An indexing table is moved and locked by a cam rib that runs between rollers under its plate. Design the roller; 4,800 are needed a year. Heights are above the machine bed.
- It turns on a needle cage 18x22x17, without rings, from 118.5 to 135.5.
- Above it lies the plate's hardened underside at 139, below it a hardened ring, 27 mm across, at 118.5. It must turn freely between them.
- Two neighbouring rollers, their axes 54.35 mm apart, straddle the rib. The rib is 22.36 mm thick there and touches them up to 135.
- There may be no play: each flank of the rib should press 0.005 mm into its roller. Ribs differ slightly from table to table.
- Locked, one roller takes 5.92 kN from the rib.
- It runs partly in gear oil.

The rib and its squeeze set the outside: 54.35 - 22.36 + 0.01 = 32 mm. The needles set the bore at 22 mm, which leaves a 5 mm wall.

The rib touches the roller over about 16 mm of its length, so the contact pressure is 0.418 × √(5,920 / 16 × 206,000 / 16), about 910 N/mm². Needles also roll directly in the bore. Both call for a hard part throughout, so it is turned from 100Cr6 tube, through hardened and ground all over.

A squeeze of 0.005 mm can't be held by a normal tolerance on rib and roller. The twelve rollers of each table are therefore ground as a set to its measured rib.

The length of 20.1 mm leaves 0.4 mm of end play. Chamfers of 0.8 mm outside keep sharp edges off the rib's flanks.

CAD program (FreeCAD, mm):

```python
"""Roller."""

import FreeCAD as App
import Part
from FreeCAD import Vector

END_PLAY = 0.4
BREAK = 0.3
HUB_Z = 139
END_RING_Z = 118.5
ROLLER_D, ROLLER_Z, ROLLER_CAGE = 32, (END_RING_Z, HUB_Z - END_PLAY), (18, 22, 17)


def circles(shape, radius):
    return [e for e in shape.Edges if isinstance(e.Curve, Part.Circle) and abs(e.Curve.Radius - radius) < 1e-6]


def turned_ring(bore, outside, start, end, inner=BREAK, outer=BREAK):
    base = Vector(0, 0, start)
    ring = Part.makeCylinder(outside / 2, end - start, base).cut(Part.makeCylinder(bore / 2, end - start, base))
    ring = ring.makeChamfer(outer, circles(ring, outside / 2))
    return ring.makeChamfer(inner, circles(ring, bore / 2))


# ground as a set of twelve to the measured rib, which bears over the middle of the needles
roller = turned_ring(ROLLER_CAGE[1], ROLLER_D, *ROLLER_Z, outer=0.8)

result = roller
Part.show(result)
```
